- Each hollow arm of a folding spraying drone needs its inner end closed round three leads: two of 4.5 mm and one of 2.5 mm.
- Datum: the arm's end face, on its axis. The bore there is 35.2 mm square with 2.5 mm corner radii, and the arm is 40 mm square outside.
- The leads pull outward, into the arm, when it folds. Their plugs, just inside the body, must not feel it.
- The seal must keep mist that gets into the arm out of the electronics.
- It goes in by hand from the body's side and must come out for repair.
- 0 to 40 °C, with vibration from the rotor.
- 4,000 a year.

Rubber can seal the square bore and grip the leads in one piece, so this is an EPDM plug, pressed in a shut mould.

Its body is 36 mm square and 6 mm deep, 0.8 mm larger than the bore. Pushing it in squeezes the rubber inward, and the three holes, moulded at the leads' own sizes, close on them. It is slit to take the leads, whose plugs, up to 15.5 mm wide, don't pass the holes, and it needs no clamp or glue. The slits are knife cuts made after moulding, which take no rubber away, so the model shows the plug as it leaves the mould. They run through body and flange, straight up from each power lead's hole to the top edge and straight down from the signal lead's hole to the bottom edge. The bore squeezes them shut.

The pull is always into the arm, so the flange sits on the body's side. It is 2 mm thick and 37.8 mm square, which laps the bore's rim by 1.3 mm all round and stays inside the arm's outline. A pull seats the plug harder.

The two power leads pass 6 mm above the axis, 8 mm apart, and the signal lead 8 mm below it. That leaves 3.5 mm of rubber between the thick leads.

The model, in FreeCAD:

```python
"""Root grommet."""

import FreeCAD as App
import Part
from FreeCAD import Vector

ROOT_BORE = 35.2
ROOT_BORE_CORNER = 2.5
LEAD_D, SIGNAL_D, GRIP_T, GRIP_FLANGE, GRIP_SQUEEZE = 4.5, 2.5, 6, 2, 0.8  # the leads in an arm, and the rubber grommets that grip them
ROOT_WAYS = ((4, 6), (-4, 6), (0, -8))


def oblong(width, height, radius, thickness, z=0):
    box = Part.makeBox(width, height, thickness, Vector(-width / 2, -height / 2, z))
    corners = [e for e in box.Edges if e.BoundBox.ZLength > thickness / 2]
    return box.makeFillet(radius, corners)


LEAD_SIZES = (LEAD_D, LEAD_D, SIGNAL_D)
ways = ROOT_WAYS
sizes = LEAD_SIZES

squeeze = GRIP_SQUEEZE / 2
lip = 1.3
plug = oblong(ROOT_BORE + 2 * squeeze, ROOT_BORE + 2 * squeeze, ROOT_BORE_CORNER + squeeze, GRIP_T)
flange = oblong(ROOT_BORE + 2 * lip, ROOT_BORE + 2 * lip, ROOT_BORE_CORNER + lip, GRIP_FLANGE, -GRIP_FLANGE)
part = plug.fuse(flange).removeSplitter()
for (x, y), d in zip(ways, sizes):  # after moulding, a knife slits it from each hole to the edge: up from the power leads, down from the signal lead
    part = part.cut(Part.makeCylinder(d / 2, 3 * GRIP_T, Vector(x, y, -GRIP_T)))

result = part
Part.show(result)
```
